- Holds the upper end of the screw that raises and lowers a press head.
- Datum: the axis of the 30 mm column that the plate lies on.
- Column: its flat top has two M6 threads, 4 mm toward the screw and 8 mm away from it, all in one line.
- Screw: parallel to the column, 54 mm from it. It turns in a lined bush, 12 mm outside and 6 long, that is pressed in.
- Thrust washers of 20 mm run on both faces round the bush.
- Normal load: 70 N, the head's weight.
- Worst load: 1,962 N upward at the screw, if someone presses with the head unclamped. The plate must not stay bent.
- 3,000 a year.

A forgotten clamp sets the material. The worst section is at the screw hole 4 mm from the column's axis, where 1,962 N acts on a 50 mm lever. With 36 mm of width less a 6.6 hole, and 6 mm of thickness, the stress is 98,100 / 176 = 557 MPa. Mild steel would stay bent, so the plate is 42CrMo4, bought hardened and tempered.

The thickness equals the bush's length, so both thrust washers run close to its ends. The outline is a plain slot shape, 90 × 36, which a laser cuts in one pass. The bush's seat is cut small and reamed to 12 H7, because a laser edge is too rough for a press fit.

Both screw holes lie in line with the load. Side by side they would leave 22.8 mm of steel at the root; in line they leave 29.4.

The part in CadQuery (millimetres):

```python
"""Top plate."""

import math
import cadquery as cq

M6_HOLE = 6.6
COLUMN_Y = 115
TOP_PLATE_W, TOP_PLATE_T = 36, 6
TOP_SCREW_XS = (-8, 4)
LIFT_BUSH_D = 12
LIFT_X = -54
LIFT_Y = COLUMN_Y
LIFT_REACH = math.hypot(LIFT_X, LIFT_Y - COLUMN_Y)

result = (
    cq.Workplane("XY")
    .center(LIFT_REACH / 2, 0)
    .slot2D(LIFT_REACH + TOP_PLATE_W, TOP_PLATE_W)
    .center(-LIFT_REACH / 2, 0)
    .pushPoints([(LIFT_REACH, 0)])
    .circle(LIFT_BUSH_D / 2)  # H7
    .pushPoints([(x, 0) for x in TOP_SCREW_XS])
    .circle(M6_HOLE / 2)
    .extrude(TOP_PLATE_T)
)
```
